Needed: the hollow shaft that links motor, brake and strain wave gear in a robot joint. 400 a year. Positions count from the rear face of the front bearing, positive toward the gear.

- Two bearings, 30 mm bore, 7 mm wide: 0 to 7 and −32 to −25.
- Rotor: 33 mm bore, −23 to −5, bonded.
- Lip seals: 30 mm bore at 9.5 to 13.5; 28 mm bore at 37.8 to 41.8. Grease between them.
- Wave generator: 29 mm bore with two flats, 23.7 to 36.2, pushed on from the front; a 1.5 mm circlip sits at 34.3.
- Brake hub (from −34.5) and encoder hub (the shaft ends inside it, at −50): 30 mm bore. The brake hub has two flats; the encoder hub's set screw needs one.
- A 23 mm cable tube passes through and turns independently.
- 4.5 N m peak, 3,030 rpm. The wave generator also pushes the shaft rearward with up to 144 N, and the front bearing must hold it.

The cable tube sets the inside and the bearings the outside, so the shaft is a thin tube: 26 mm bore, 2 mm wall at the bearings. Torque is no worry. At the front flats, 28.2 mm across, 4.5 N m gives about 4 MPa.

Wear decides the material. Two lip seals run on the surface at 3,030 rpm, so I use 42CrMo4, turned, milled, hardened and ground.

Diameters step down toward the front so that seal, bearing and wave generator slide on in order. The wave generator stops on a shoulder at 23.7 and is kept by a circlip groove. The rotor stops on a 35 mm collar.

No shoulder can resist the 144 N rearward push, since the front bearing has to go on from that end. The journals are therefore ground to 30.015 mm, and the press fit holds it. At the rear, two flats 28.4 mm apart serve both hubs.

CAD program (build123d, mm):

```python
"""Motor shaft 32. Hardened and ground, for the two lip seals. Two flats at the front drive the wave generator, two at the rear the brake's hub and the encoder hub.
z points to the gear, and z = 0 lies 4 mm in front of the front bearing's rear face: z is the brief's position less 4."""

import math
from dataclasses import dataclass
from build123d import *

SEAM_GAP = 1
LEAD_IN = 0.5
EDGE_BREAK = 0.3
BOND_PLAY = 0.06
SEAT_PLAY = 0.03
SET_SCREW_L = 4
STOP_ANGLE = 270
WALL_CUT_W = 14
FLANGE_T = 8
SPIGOT_L = 4
BEARING_W = 7
THIN_BEARING_W = 4
END_TURNS = 5
IRON_Z = -10
PLATE_HUB = 6.5
PLATE_SPIGOT = 3
CAM_W, CAM_HUB_L, CAM_FLAT, CLIP_SINK, CLIP_PLAY, CLIP_COLLAR = 8, 4.5, 0.4, 0.3, 0.1, 1.5
GEAR_COVER_SEAT = 2.7
TEETH_GAP = 0.8
SEAL_SHOULDER = 0.8
BRAKE_L = 12
TAIL_FLAT = 0.8
SHAFT_TAIL = 3.5
MAGNET_RING_W = 1.2
RING_BOSS = 0.5
READ_GAP = 0.5
CARRIER_T = 2.6
CARRIER_LIP = 0.8
SHIM_T = 0.3
HUB_SHIM_T = 0.15
SENSOR_SPIGOT = 1.3
HUB_PILOT = 4
BOARD_PILLAR = 7
BOARD_D = 82
BOARD_T = 1.6
GEAR_ANGLES = (0, 90, 180, 270)  # hold the reducer on the housing
CASE_DOWEL_ANGLE = 15
FLAT_ANGLES = (0, 180)


@dataclass(frozen=True)
class Module:
    """One size of joint drive; sizes are diameters unless they end in _l, _t, _w, _r or _z."""

    size: int  # of the strain wave gear
    gear: float
    gear_l: float
    ring_l: float  # flexspline flange and outer bearing ring together
    gear_circle: float
    gear_pilot: float
    output: float
    output_circle: float
    flexspline: float
    screw: int
    flange: float
    flange_t: float  # under the screws that hold it in its link
    link_circle: float
    link_screw: int
    spigot: float
    stator: float
    stator_l: float
    rotor: float
    shaft: float
    shaft_bore: float
    circlip: tuple  # DIN 471: its groove's diameter, its thickness, and its width at the back and at the lugs
    nose_seal: tuple  # outside and width
    bearing: float
    bearing_grip: float  # of the inner rings on the hollow shaft; the front one holds the wave generator's rearward thrust
    seal: float
    tube: float
    bore: float
    tube_bearing: float
    brake: float
    rim_t: float
    windows: tuple  # the ring in which the sensor's ribs and webs lie
    rib_w: float
    web_t: float
    hub: float
    hub_circle: float
    hub_screw: int
    dowel: int
    cable_way: float  # through the link that the hub carries
    pad_w: float
    foot_t: float  # of the stop block
    stop_step: float  # the block's top stands back so far from the ear's cast flank
    screw_lengths: tuple  # reducer to housing, module to link, sensor to reducer, stop block's feet
    rated: float  # N m at the joint
    peak: float

    body = property(lambda m: m.stator + 13)
    plate = property(lambda m: max(m.body, BOARD_D))
    plate_circle = property(lambda m: m.stator + 6.5)
    brake_circle = property(lambda m: m.brake - 7)
    gear_angles = property(lambda m: GEAR_ANGLES if m.gear_circle == m.link_circle else (*ISO_ANGLES, *GEAR_ANGLES))
    gear_tap = property(lambda m: FLANGE_T if m.gear_circle > m.spigot else FLANGE_T + SPIGOT_L / 2)
    o_ring = property(lambda m: m.gear_pilot + 2)
    grease_room = property(lambda m: (m.bearing + 8, m.gear_pilot - 8))
    shaft_bearing = property(lambda m: (m.shaft, m.bearing, BEARING_W))
    thin_bearing = property(lambda m: (m.tube, m.tube_bearing, THIN_BEARING_W))
    tube_body = property(lambda m: m.bore + 3)
    nose = property(lambda m: m.shaft_bore + 2)
    cam_seat = property(lambda m: m.shaft - 1)
    rotor_seat = property(lambda m: m.shaft + 3)
    iron_l = property(lambda m: m.stator_l - 2 * END_TURNS)
    winding_room = property(lambda m: (m.bearing + 4, m.stator - 3))
    encoder_hub = property(lambda m: m.shaft + 2 * SET_SCREW_L)
    motor_ring = property(lambda m: (m.shaft + 2, m.shaft + 12))
    output_ring = property(lambda m: m.tube + 13)
    lead_r = property(lambda m: m.stator / 2 - 5.5)
    sensor_pilot = property(lambda m: m.output_circle - m.screw - 4)
    stop_r = property(lambda m: (m.output + m.pad_w) / 2 + 2.5)
    clear_d = property(lambda m: m.output + 4)
    path_r = property(lambda m: m.stop_r + (m.pad_w - WALL_CUT_W) / 2 - m.stop_step + 1)
    case_dowel = property(lambda m: polar(m.link_circle / 2, CASE_DOWEL_ANGLE))
    foot_angles = property(lambda m: tuple(STOP_ANGLE + side * (30 if m.gear_circle == m.link_circle else 45) for side in (-1, 1)))
    gear_z = property(lambda m: FLANGE_T + m.gear_l)
    ring_z = property(lambda m: FLANGE_T + m.ring_l)
    cover_z = property(lambda m: m.gear_z - GEAR_COVER_SEAT)
    nose_z = property(lambda m: m.cover_z + SEAL_SHOULDER + m.nose_seal[1])
    teeth_z = property(lambda m: m.cover_z - TEETH_GAP)
    groove_z = property(lambda m: m.teeth_z - CLIP_SINK)
    clip_z = property(lambda m: m.groove_z - m.circlip[1] - CLIP_PLAY)
    cam_z = property(lambda m: m.teeth_z - CAM_W)
    cam_hub_z = property(lambda m: m.cam_z - CAM_HUB_L)
    sensor_z = property(lambda m: m.gear_z + SHIM_T)
    rim_z = property(lambda m: m.sensor_z + m.rim_t)
    rib_z = property(lambda m: m.rim_z + m.screw - 1.5)
    web_z = property(lambda m: (m.rib_z + m.sensor_z - SENSOR_SPIGOT + m.web_t) / 2)
    wall_z = property(lambda m: m.rim_z + m.screw + 1)
    hub_z = property(lambda m: m.wall_z + HUB_PILOT)
    face_z = property(lambda m: m.hub_z - HUB_SHIM_T)
    pad_l = property(lambda m: m.wall_z - m.ring_z - m.foot_t - m.screw - 2.5)
    pad_z = property(lambda m: m.wall_z - SEAM_GAP - m.pad_l / 2)
    rear_z = property(lambda m: -SPIGOT_L - 2 - m.stator_l)
    rear_bearing_z = property(lambda m: m.rear_z + PLATE_SPIGOT - BEARING_W)
    brake_z = property(lambda m: m.rear_z - PLATE_HUB)
    brake_end_z = property(lambda m: m.brake_z - BRAKE_L)
    tail_z = property(lambda m: m.brake_end_z - SHAFT_TAIL)
    motor_ring_z = property(lambda m: m.tail_z - 0.7 - MAGNET_RING_W)
    reader_z = property(lambda m: m.motor_ring_z - READ_GAP - BOARD_T)
    output_ring_z = property(lambda m: m.reader_z - READ_GAP)
    tube_bearing_z = property(lambda m: m.output_ring_z - MAGNET_RING_W - RING_BOSS - THIN_BEARING_W)
    end_z = property(lambda m: m.tube_bearing_z - CARRIER_LIP)
    board_z = property(lambda m: m.reader_z - CARRIER_T - BOARD_PILLAR)


LARGE = Module(size=32, gear=142, gear_l=27.7, ring_l=18, gear_circle=132, gear_pilot=112, output=109, output_circle=99, flexspline=82, screw=5,
               flange=142, flange_t=8, link_circle=132, link_screw=5, spigot=120, stator=94, stator_l=26, rotor=60,
               shaft=30, shaft_bore=26, circlip=(27.6, 1.5, 3.4, 4.8), nose_seal=(35, 4), bearing=42, bearing_grip=0.015, seal=37,
               tube=25, bore=20, tube_bearing=32, brake=64, rim_t=7, windows=(63, 85), rib_w=1.5, web_t=1, hub=62, hub_circle=50, hub_screw=6,
               dowel=4, cable_way=25, pad_w=14, foot_t=5, stop_step=2, screw_lengths=(25, 35, 16, 40), rated=130, peak=230)
ISO_ANGLES = (45, 135, 225, 315)


def polar(radius, angle):
    return radius * math.cos(math.radians(angle)), radius * math.sin(math.radians(angle))


def block(x=(-200, 200), y=(-200, 200), z=(-200, 400)):
    return Solid.make_box(x[1] - x[0], y[1] - y[0], z[1] - z[0], Plane((x[0], y[0], z[0])))


def corners(profile):
    """Radius and z of a turned outline that is given as (diameter, z) or (diameter, z, chamfer)."""
    points, out = [Vector(p[0] / 2, p[1]) for p in profile], []
    for k, p in enumerate(points):
        near = (points[k - 1], points[(k + 1) % len(points)])
        out += [p + (q - p).normalized() * profile[k][2] for q in near] if len(profile[k]) > 2 else [p]
    return [(p.X, p.Y) for p in out]


def section(profile):
    with BuildSketch(Plane.XZ, mode=Mode.PRIVATE) as half:
        Polygon(*corners(profile), align=None)
    return half.sketch


def ring_groove(z, inner, outer, depth):
    revolve(section([(inner, z), (outer, z), (outer, z - depth), (inner, z - depth)]), Axis.Z, mode=Mode.SUBTRACT)


def shaft_profile(m):
    nose, cam, land, journal, tail = m.nose - BOND_PLAY, m.cam_seat - SEAT_PLAY, m.shaft - BOND_PLAY, m.shaft + m.bearing_grip, m.shaft - SEAT_PLAY
    seat, collar, front, rear, neck = m.rotor_seat - BOND_PLAY, m.rotor_seat + 2, BEARING_W - SPIGOT_L, m.rear_bearing_z, m.groove_z + CLIP_COLLAR
    return [(m.shaft_bore, m.nose_z), (nose, m.nose_z, LEAD_IN), (nose, neck), (cam, neck), (cam, m.cam_hub_z), (land, m.cam_hub_z), (land, front + 1), (journal, front),
            (journal, -SPIGOT_L), (seat, -SPIGOT_L), (seat, IRON_Z + 3), (collar, IRON_Z + 3), (collar, IRON_Z + 1), (seat, IRON_Z + 1), (seat, rear + BEARING_W, EDGE_BREAK),
            (journal, rear + BEARING_W), (journal, rear), (tail, rear - 1), (tail, m.tail_z, EDGE_BREAK), (m.shaft_bore, m.tail_z)]


def beyond_flats(width, start, end, angles=FLAT_ANGLES):
    """What is cut away to leave flats at half this width from the axis."""
    return [Rot(0, 0, angle) * block(x=(width / 2, 100), z=(start, end)) for angle in angles]


m = LARGE

with BuildPart() as shaft:
    revolve(section(shaft_profile(m)), Axis.Z)
    ring_groove(m.groove_z, m.circlip[0], m.shaft, m.groove_z - m.clip_z)  # DIN 471
    add(beyond_flats(m.cam_seat - 2 * CAM_FLAT, m.cam_hub_z, m.nose_z) + beyond_flats(m.shaft - 2 * TAIL_FLAT, m.tail_z, m.brake_z), mode=Mode.SUBTRACT)

result = shaft.part
```
